An operator's touch screen is mounted beside a post of a driverless truck, facing forward and 40° outward. Design its mount.
- Post: 50.8 mm wide, 76.2 mm deep. Its inboard face has two M6 rivet nuts, 100 mm apart in height, 38 mm behind the front face. Their heads stand 0.5 mm proud.
- The screen's back is 125 mm wide and 175 mm high. Its centre is level with the middle of the M6 threads, 55 mm outboard of the post's inboard face and 25 mm ahead of its front.
- Screws: four M4 for the housing, 84 mm apart across and 146 in height; two M4 for the display, 90 mm apart on the vertical centre line.
- The cable needs a 25 mm hole, 14 mm inboard of the screen's centre.
- A person leans on the screen with 200 N, at its outer edge at worst. Nothing may bend for good.
- Indoor use. 200 a year.

One fold does the job. A leg lies along the post's inboard face and runs forward past it, then the sheet folds back through 130° and becomes the plate behind the screen. Nothing is welded, and both screws go in from the inboard side, out of sight.

The fold is the weakest place. It is 76 mm from the screen's centre, so a push at the outer edge acts at 138 mm: 200 × 138 = 28 N m. With 3.04 mm sheet, 124 mm wide there, that is 145 MPa against 235 for S235. In 1.9 mm sheet it would be about 370 MPa, and the fold would give.

The back plate is 121 × 173 mm, just inside the screen's outline, so its outer edges hide behind the housing. It is laser cut with all its holes, folded to a 3.5 mm inner radius, and powder coated.

The part in CadQuery (millimetres):

```python
"""Screen bracket.

The origin is the sharp outer corner of the fold, level with the screen's centre; x points outboard, y to the rear, z up.
The post's inboard face is at x = 3.54 and its front face at y = 74.
HALF, POST_FRONT, POST_Y and SCREEN_KNEE are places on the truck, with x measured from its middle.
"""

import math
import cadquery as cq


def sin(angle): return math.sin(math.radians(angle))


def cos(angle): return math.cos(math.radians(angle))


def polar(radius, angle): return radius * cos(angle), radius * sin(angle)


def grid(us, vs): return [(u, v) for u in us for v in vs]


def both(half): return -half, half


SHEET = 3.04
CLEAR = {3: 3.4, 4: 4.5, 5: 5.5, 6: 6.6, 8: 9, 10: 11}
HALF = 327
POST_W = 50.8
POST_D = 76.2
POST_FRONT = 390
POST_Y = POST_FRONT + POST_D / 2
SCREEN = (125, 175, 48)
SCREEN_TURN = 40
SCREEN_SCREWS = grid(both(42), both(73))
DISPLAY_SCREWS = grid([0], both(45))
RIVET_NUT = (9, 14, 0.5)  # M6 with a thin head: diameter, length, head
SCREEN_KNEE = (HALF - POST_W - RIVET_NUT[2] - SHEET, 316)
SCREEN_SPAN, SCREEN_BOLTS = 76, grid([POST_Y], both(50))
LEAD_HOLE = 25
BEND = 3.5  # inner radius of the fold

rear = POST_Y + 22 - SCREEN_KNEE[1]
end = polar(SCREEN_SPAN, SCREEN_TURN)
inner_end = (end[0] - SHEET * sin(SCREEN_TURN), end[1] + SHEET * cos(SCREEN_TURN))
inner_corner = (SHEET, SHEET * (1 + sin(SCREEN_TURN)) / cos(SCREEN_TURN))

# The folded sheet
bracket = (
    cq.Workplane("XY")
    .polyline([(0, rear), (0, 0), end, inner_end, inner_corner, (SHEET, rear)])
    .close()
    .extrude(62, both=True)
    .edges(cq.selectors.NearestToPointSelector((0, 0, 0)))
    .fillet(BEND + SHEET)
    .edges(cq.selectors.NearestToPointSelector((*inner_corner, 0)))
    .fillet(BEND)
)

# The plate behind the screen
back = cq.Workplane(
    cq.Plane(
        origin=(*end, 0),
        xDir=(cos(SCREEN_TURN), sin(SCREEN_TURN), 0),
        normal=(sin(SCREEN_TURN), -cos(SCREEN_TURN), 0),
    )
)
plate = (
    back.center(1, 0)
    .rect(SCREEN[0] - 4, SCREEN[1] - 2)
    .extrude(-SHEET)
    .edges(cq.selectors.ParallelDirSelector(back.plane.zDir))
    .fillet(9)
)
bracket = bracket.union(plate)

# Screws and leads of the screen
bracket = (
    bracket.copyWorkplane(back)
    .pushPoints(SCREEN_SCREWS + DISPLAY_SCREWS)
    .hole(CLEAR[4], SHEET)
)
bracket = bracket.copyWorkplane(back).pushPoints([(-14, 0)]).hole(LEAD_HOLE, SHEET)

# Bolts to the post
bracket = (
    bracket.copyWorkplane(cq.Workplane("YZ", origin=(SHEET, 0, 0)))
    .pushPoints([(y - SCREEN_KNEE[1], z) for y, z in SCREEN_BOLTS])
    .hole(CLEAR[6], SHEET)
)

result = bracket
```
